This part carries a robot's hub motor and moves up and down on four links. Datum: the lower pivot's axis, x outboard, z up.

1. 6 mm pins run along y at z 0 and 74. The flanges of the links' bushes leave 40.2 mm between them.
2. Caps on both edges hold the pins with M4 screws in 6 mm hollow dowels, at z 14, 26, 48 and 60.
3. The axle lies along x at z −47. Its shank is 14.9 mm, with a flat facing down 6 mm below centre. It arrives with nut, washers and cables fitted.
4. A damper fork, 20 mm high and 40 wide, meets the part at x −4.5, centred at z −22, with M6 threads at y ±13.5. The damper pushes down on the fork at x −25, as hard as the tyre pushes up.
5. The tyre carries 307 N, 49 mm outboard. Motor torque peaks at 22 N m.
6. Wet grit; 400 yearly.

An axle that comes with its nut and cables on can't be threaded through a hole, so it enters from below through a 15 mm slot. The part ends 0.2 mm above the axle's flat. A bar screwed across the end therefore bears on the flat first, clamps the axle and stops it turning. Two M5 threads, 11 mm deep, take its screws.

The body is a milled 6061-T6 block, 12 × 40 × 133.8 mm, anodised. Milling keeps both pin bores parallel and square to the axle.

A groove 1.5 mm deep and 20.1 high on the inboard face seats the damper fork, so its screws don't carry the spring's force in shear. The groove and the two 6.6 mm screw holes leave 26.8 × 10.5 mm. There the damper's push, 25 mm inboard, adds to the wheel load's moment, and together they give up to 307 × (49 + 25) / 492 = 46 MPa.

Each edge has four M4 threads with seats for the caps' dowels.

The model, in build123d:

```python
"""Upright. The axle lies in a slot that opens downward; its flat stands proud of the end, so that the bar screwed across the end clamps it."""

from build123d import *

WHEEL_D = 200
AXLE_Z = WHEEL_D / 2
CLEAR = {3: 3.4, 4: 4.5, 5: 5.5, 6: 6.6}
PITCH = {3: 0.5, 4: 0.7, 5: 0.8, 6: 1, 10: 1.5}
LEAD = 0.4                                    # lead-in of bores and shaft ends
MEMBER_T, MEMBER_W, REBATE, BOLT_Y = 12, 40, 1.5, 13.5
LINK_GAP = 74
PIN_D = 6
CAP_SCREWS = (14, 26)
SLEEVE_D = 6
SLEEVE_SEAT = 4
CAP_TAP = 13.5
OUTER_Z = 147
MEMBER_END = 7
SHOCK_FOOT = 125
FORK_H = 20
CLAMP_GAP = 0.2
AXLE_CLAMP = 15
AXLE_FLAT = 6
UPRIGHT_END = AXLE_Z - AXLE_FLAT + CLAMP_GAP
SIDES = (-1, 1)
UP = (0, 0, 1)
DOWN = (0, 0, -1)
RIGHT = (1, 0, 0)
REAR = (0, 1, 0)
STANDING, HANGING = (Align.CENTER, Align.CENTER, Align.MIN), (Align.CENTER, Align.CENTER, Align.MAX)


def at(x=0, y=0, z=0, up=UP, along=None):
    """A place whose z points along up, and whose x points along along."""
    return Plane((x, y, z), x_dir=along or (REAR if abs(up[0]) > 0.5 else RIGHT), z_dir=up).location


def bore(places, d, depth, lead=0):
    """Flat-bottomed holes that go in against the z of a place, or of several, with a lead-in at the mouth."""
    with Locations(places):
        Cylinder(d / 2, depth, align=HANGING, mode=Mode.SUBTRACT)
        if lead:
            Cone(d / 2, d / 2 + lead, lead, align=HANGING, mode=Mode.SUBTRACT)


def tapped(places, d, depth):
    """Blind threads: the tap's depth at the major diameter, and the core hole three pitches on."""
    bore(places, d, depth)
    bore(places, d - PITCH[d], depth + 3 * PITCH[d])


MEMBER_TAPS = [z for k in CAP_SCREWS for z in (k, LINK_GAP - k)]


def pivot_holes():
    """Two pin bores through a member, and the caps' threads and dowel seats in both its edges; the lower pivot is the origin."""
    for s in SIDES:
        bore([at(0, s * MEMBER_W / 2, z, (0, s, 0)) for z in (0, LINK_GAP)], PIN_D, MEMBER_W / 2, LEAD)
        screws = [at(0, s * MEMBER_W / 2, z, (0, s, 0)) for z in MEMBER_TAPS]
        tapped(screws, 4, CAP_TAP)
        bore(screws, SLEEVE_D, SLEEVE_SEAT, LEAD)


axle, fork, end = AXLE_Z - OUTER_Z, SHOCK_FOOT - OUTER_Z, UPRIGHT_END - OUTER_Z
with BuildPart() as upright:
    with Locations((0, 0, end)):
        Box(MEMBER_T, MEMBER_W, LINK_GAP + MEMBER_END - end, align=STANDING)
    with Locations((-MEMBER_T / 2, 0, fork)):     # groove for the fork
        Box(2 * REBATE, MEMBER_W, FORK_H + 0.1, mode=Mode.SUBTRACT)
    bore(at(MEMBER_T / 2, 0, axle, RIGHT), AXLE_CLAMP, MEMBER_T)
    with Locations((0, 0, axle)):
        Box(MEMBER_T, AXLE_CLAMP, AXLE_CLAMP, align=HANGING, mode=Mode.SUBTRACT)
    pivot_holes()
    for s in SIDES:
        bore(at(MEMBER_T / 2, s * BOLT_Y, fork, RIGHT), CLEAR[6], MEMBER_T)
        tapped(at(0, s * BOLT_Y, end, DOWN), 5, 11)

result = upright.part
```
